A camera pod has to be fixed to each end of a tilt shaft. Measure along the shaft from the middle of the head.

The shaft is 20 mm across, ends at 81 and has a flat, 9 from its axis, between 69 and 76. A bearing's inner ring ends at 63 and needs a shoulder to hold it. A lip seal for a 25 mm track sits at 63.5 to 67.5. The head's wall ends at 68, and screw heads stand out from it on a radius of 32, with 27.7 free inside them. The pod's 5 mm wall starts at 76; it has a 28 mm bore and four M4 threads on a 38 mm circle, 45° off the vertical when the pod is level. The shaft's flat then faces straight down.

The pod swings through 180° at up to 40° a second. A 100 N shove at its end gives 8 N m about the shaft. Outdoors; 300 a year.

Everything here is round, so one turned piece does four jobs. Its 25 mm nose bears on the bearing's inner ring and is the seal's track. At 40°/s the track moves at under 9 mm/s, slow enough for bare 6061. A disc of 50 mm, from 69 to 76, clears the head's wall by 1 mm and the screw heads by 2.7. A 28 mm spigot, 5 long, centres the pod and carries its weight.

Four countersunk M4 screws go in from the head's side, where there is no room for raised heads.

An M5 set screw through the disc presses on the shaft's flat. Against 8 N m it relies on clamping: at a radius of 10 mm that is 800 N of friction. This is the joint's weak spot and needs a torque test.

The part in build123d (millimetres):

```python
"""Pod flange."""

import math
from build123d import *

CLEAR = {3: 3.4, 4: 4.5, 5: 5.5, 6: 6.6}  # ISO 273 medium
SUNK_HEAD = 2.24  # ISO 10642 head, in diameters
LEAD_IN = 0.5
SLIP = 0.03  # comes off a shaft or spigot that is pushed home by hand
SHAFT_D = 20
DOWN = (Align.CENTER, Align.CENTER, Align.MAX)


def ring(d, count, start=0):
    return [(d / 2 * math.cos(a), d / 2 * math.sin(a)) for a in (math.radians(start + 360 * k / count) for k in range(count))]


def facing(point, way):
    """A place whose z points out of the work, as a screw's head does."""
    return Plane(point, z_dir=way).location


def below(points, z):
    return [Pos(x, y, z) * Rot(180, 0, 0) for x, y in points]


TILT_BEARING, TILT_SEAL, TILT_BEARING_X, TILT_HALF = (20, 32, 7), (25, 32, 4), 56, 81  # 6804
POD_FLANGE_D, POD_FLANGE_X, POD_FLANGE_SPIGOT, POD_FLANGE_HOLES = 50, 69, 28, ring(38, 4, 45)
POD_X = 114
POD_HALF = 38


def turned(outside, inside=()):
    """Half section of a round piece from rows (z, diameter); a third value chamfers that corner."""
    corners = [*outside, *(inside[::-1] or [(outside[-1][0], 0), (outside[0][0], 0)])]
    points = []
    for before, (z, d, *cut), after in zip([corners[-1], *corners], corners, [*corners[1:], corners[0]]):
        here = Vector(d / 2, z)
        points += [here + (Vector(n[1] / 2, n[0]) - here).normalized() * cut[0] for n in (before, after)] if cut else [here]
    return [(p.X, p.Y) for p in points]


C = LEAD_IN
POD_INSIDE = POD_X - POD_HALF
POD_FLANGE = turned(
    [(TILT_BEARING_X + TILT_BEARING[2], TILT_SEAL[0], C), (POD_FLANGE_X, TILT_SEAL[0]), (POD_FLANGE_X, POD_FLANGE_D), (POD_INSIDE, POD_FLANGE_D), (POD_INSIDE, POD_FLANGE_SPIGOT - SLIP), (TILT_HALF, POD_FLANGE_SPIGOT - SLIP, C)],
    [(TILT_BEARING_X + TILT_BEARING[2], SHAFT_D, 0.3), (TILT_HALF, SHAFT_D, C)])


def hole(d, depth):
    Cylinder(d / 2, depth, align=DOWN, mode=Mode.SUBTRACT)


def sunk(d, depth):
    hole(CLEAR[d], depth)
    Cone(d / 2, SUNK_HEAD * d / 2, (SUNK_HEAD - 1) * d / 2, align=DOWN, mode=Mode.SUBTRACT)


def spin(section):
    revolve(Plane.XZ * Face(Wire.make_polygon(section)), Axis.Z)


POD_FLANGE_SCREW = facing((-POD_FLANGE_D / 2, 0, (POD_FLANGE_X + POD_INSIDE) / 2), (-1, 0, 0))

with BuildPart() as flange:
    spin(POD_FLANGE)
    with Locations(*below(POD_FLANGE_HOLES, POD_FLANGE_X)):
        sunk(4, POD_INSIDE - POD_FLANGE_X)
    with Locations(POD_FLANGE_SCREW):
        hole(5, POD_FLANGE_D / 2)

result = flange.part
```
